Around a robot's base runs an open gap between the drum and its outer ribs. It must be closed against spatter and fingers, on the left and on the right, with one stock item if possible.

Heights are from the floor, radii from the drum's axis, and angles from the front.
- Posts: outer faces at radius 338, at 0°, 90° and 147° on each side. M6 threads at heights 68 and 250, at 3°, 90° and 147°.
- The foot plate's top is at 32.
- A rim tube, 20 outside, will be welded inside the top edge, its centre at height 281.
- The turret turns above 296. A stop on it sweeps round at radius 348 and beyond, from height 290 up.
- The cable duct begins at 160° on each side, up to height 146. Its end flange, whose front is 326 behind the drum's axis, goes on up to 283.
- The guard comes off for greasing.
- 2,400 a year.

A rolled strip of 2 mm S235 follows the posts directly: inside radius 338, outside 340, which leaves 8 mm to the passing stop. It stands from 36 to 282, so it clears the foot plate by 4 mm and ends just above the rim tube's centre, where the two touch and can be welded.

The blank is 940 × 246 mm and ends at 159°, 1° short of the duct. Its six holes are laser cut while it is flat, then it is rolled. They are 7 mm for M6 screws, which takes up some error in the rolling.

The rear ends set that length. A strip that stopped at 156° would leave an upright slot beside the duct, 24 mm wide at the duct's side and 15 mm at its flange, and a finger would go through. At 159° the slot is 6 to 9 mm wide, which keeps out a 12 mm test finger. Some spatter can still pass there, but only onto the cast drum and duct. The last degree is left for errors in casting and rolling. The rim's designer is asked to let the tube run on too, to 158.5°.

Both holes in each column lie 32 mm from an edge. Turned upside down, the left strip therefore becomes the right one, and one part number covers both sides until the rim is welded on. After that a guard can't be turned over, so finished guards are stocked as left and right. Each guard starts 0.2° off the front centre line, so the pair leaves a seam of about 2 mm there.

Powder coating follows the welding of the rim, since heat would burn it.

The model, in CadQuery:

```python
"""Drum guard."""

import cadquery as cq

FOOT_HEIGHT = 32
GUARD_R, GUARD_TOP, GUARD_ARC = 338, 282, 159  # it ends 1 degree short of the cable duct, to keep fingers out
GUARD_ANGLES, GUARD_LEVELS = (3, 90, 147), (68, 250)
GUARD_BOTTOM, GUARD_SHEET, GUARD_GAP = FOOT_HEIGHT + 4, 2, 0.2
SHEET_HOLE = 7  # for M6


def make_drum_guard():
    guard = (
        cq.Workplane("XZ")
        .moveTo(GUARD_R, GUARD_BOTTOM)
        .rect(GUARD_SHEET, GUARD_TOP - GUARD_BOTTOM, centered=False)
        .revolve(GUARD_ARC - GUARD_GAP, (0, 0), (0, 1))
        .rotate((0, 0, 0), (0, 0, 1), GUARD_GAP)
    )
    holes = (
        cq.Workplane("YZ", origin=(GUARD_R - 4, 0, 0))
        .pushPoints([(0, z) for z in GUARD_LEVELS])
        .circle(SHEET_HOLE / 2)
        .extrude(10)
    )
    for angle in GUARD_ANGLES:
        guard = guard.cut(holes.rotate((0, 0, 0), (0, 0, 1), angle))
    return guard


result = make_drum_guard()
```
